At the front of an air cylinder the piston lands on a sleeve that is free to turn, so that a turning rod isn't braked. The sleeve also guides and seals the rod. Datum: the sleeve's rear end, z forward.

- Rod: 19.98 mm, chromed. It runs in a bought liner, 20 x 22 x 20 mm, and a seal, 20 x 26 mm in a 5 mm groove. Side load on the liner: 375 N.
- Bearing: 25 x 37 x 10 mm, from z = 14.5. A snap ring for a 24 mm groove, 1.2 mm wide, holds it in front. Another, 33.4 mm inside, lies just behind the bearing in the cap.
- Cap: bore 37.2 mm behind the bearing, 31 mm in front of it. A 34 x 2 O-ring must seal there while turning. Air enters the cap behind z = 7. The cylinder's 32 mm bore reaches forward to z = 1.5, round the sleeve's rear end.
- A damping ring snaps into the rear end, with a skirt of 22.8 mm and a bead of 23.8 mm, 3 mm long in all. It lands with 2.5 kN.
- 8 bar, moist air. 1,500 a year.

Moist air and sliding seals ask for stainless steel, and 303 turns freely. Rim, journal and bore are cut in one chucking, so they share an axis; the journal is then ground.

The rear end is 30 mm across and backs the damping ring everywhere outside its skirt. It stays slim up to z = 7.8, which lets the air in past it. Then a 37 mm rim carries the O-ring's groove, with 0.1 mm to the cap all round. Both seals lie behind the bearing, so the bearing stays out of the air.

A 28 mm shoulder hands the landing to the bearing's inner ring: 2,500 N on about 100 mm² is 25 MPa. It passes inside the cap's snap ring. The journal in front of the shoulder carries none of that thrust, so 1.5 mm of wall over the liner is enough.

The liner sits from z = 11.5 to 31.5. The bearing is over it, and the side load goes nearly straight through. The journal is made 24.98 mm, because pressing the liner in swells it by about 0.01 mm.

CAD program (FreeCAD, mm):

```python
"""Front sleeve, with its rear end at z = 0.

Names that end in _X are stations along the whole drive, where that rear end lies at 178.5.
"""

import FreeCAD as App
import Part
from FreeCAD import Vector

STROKE = 50
NOSE_END_X = 88.5
SLEEVE_BEARING = (25, 37, 10)  # 3805, two rows in angular contact: takes the blow of the stroke out, and the rod's side load
SLEEVE_BEARING_X = 193
SLEEVE_SEAT_X = SLEEVE_BEARING_X + SLEEVE_BEARING[2]
SLEEVE_JOURNAL = SLEEVE_BEARING[0] - 0.02
SHAFT_RING = (24, 27.5, 1.2)
RING_PLAY = 0.1
CAP_RING = (33.4, 38, 1.2)  # shuts the sleeve's bearing in
CAP_RING_X = SLEEVE_BEARING_X - CAP_RING[2]


def section(origin, *rows):
    """Rows (diameter, station, edge) as seen from a piece's own origin."""
    return [(d, round(x - origin, 3), edge[0] if edge else 0) for d, x, *edge in rows]


NOSE_D = 30
TURNING_GLAND = 2.6
TURNING_DEPTH = 1.65
TURNING_GAP = 0.1
SPIGOT_SEAT_D = 37.2
DAMPER = 7
DAMPER_SEAT = (22.8, 23.8, 1.5)  # for the damping ring's skirt: mouth, groove, the length of each
PISTON_X = NOSE_END_X + DAMPER
PISTON_LENGTH = 26


def damper_seat(x, way):
    """The rows of a damping ring's seat, from its mouth at station x inward along way."""
    mouth, groove, length = DAMPER_SEAT
    return [(mouth, x, 0.3), (mouth, x + way * length), (groove, x + way * length), (groove, x + 2 * way * length)]


SLEEVE_X, SLEEVE_END_X = PISTON_X + PISTON_LENGTH + STROKE + DAMPER, 210
SLEEVE_RIM_D, SLEEVE_RIM_X = SPIGOT_SEAT_D - 2 * TURNING_GAP, (186.3, CAP_RING_X - 0.5)
SLEEVE_GLAND_X, SLEEVE_GLAND_D = (sum(SLEEVE_RIM_X) - TURNING_GLAND) / 2, SPIGOT_SEAT_D - 2 * TURNING_DEPTH
LINER_D, LINER_LENGTH = 22, 20
LINER_X = SLEEVE_END_X - LINER_LENGTH
ROD_SEAL_X, ROD_SEAL_D, ROD_SEAL_WIDTH, SLEEVE_BORE = 183.5, 26, 5, 20.4
SLEEVE_OUT = section(SLEEVE_X, (NOSE_D, SLEEVE_X, 0.3), (NOSE_D, SLEEVE_RIM_X[0]), (SLEEVE_RIM_D, SLEEVE_RIM_X[0], 0.3),
                     (SLEEVE_RIM_D, SLEEVE_GLAND_X), (SLEEVE_GLAND_D, SLEEVE_GLAND_X), (SLEEVE_GLAND_D, SLEEVE_GLAND_X + TURNING_GLAND),
                     (SLEEVE_RIM_D, SLEEVE_GLAND_X + TURNING_GLAND), (SLEEVE_RIM_D, SLEEVE_RIM_X[1], 0.3), (28, SLEEVE_RIM_X[1]),
                     (28, SLEEVE_BEARING_X), (SLEEVE_JOURNAL, SLEEVE_BEARING_X), (SLEEVE_JOURNAL, SLEEVE_SEAT_X), (SHAFT_RING[0], SLEEVE_SEAT_X),
                     (SHAFT_RING[0], SLEEVE_SEAT_X + SHAFT_RING[2] + RING_PLAY), (24.9, SLEEVE_SEAT_X + SHAFT_RING[2] + RING_PLAY),
                     (24.9, SLEEVE_END_X, 0.5))
SLEEVE_IN = section(SLEEVE_X, *damper_seat(SLEEVE_X, 1), (SLEEVE_BORE, SLEEVE_X + 2 * DAMPER_SEAT[2], 0.3), (SLEEVE_BORE, ROD_SEAL_X),
                    (ROD_SEAL_D, ROD_SEAL_X), (ROD_SEAL_D, ROD_SEAL_X + ROD_SEAL_WIDTH), (SLEEVE_BORE, ROD_SEAL_X + ROD_SEAL_WIDTH),
                    (SLEEVE_BORE, LINER_X), (LINER_D, LINER_X), (LINER_D, SLEEVE_END_X, 0.4))


def half_section(outside, inside):
    """The face of a turned piece, with its chamfers."""
    rows = outside + inside[::-1]
    corners = [Vector(d / 2, 0, z) for d, z, _ in rows]
    points = []
    for i, (_, _, edge) in enumerate(rows):
        corner = corners[i]
        if edge:
            for neighbour in (corners[i - 1], corners[(i + 1) % len(corners)]):
                points.append(corner + (neighbour - corner).normalize() * edge)
        else:
            points.append(corner)
    return Part.Face(Part.makePolygon(points + [points[0]]))


sleeve = half_section(SLEEVE_OUT, SLEEVE_IN).revolve(Vector(0, 0, 0), Vector(0, 0, 1), 360)

result = sleeve
Part.show(result)
```
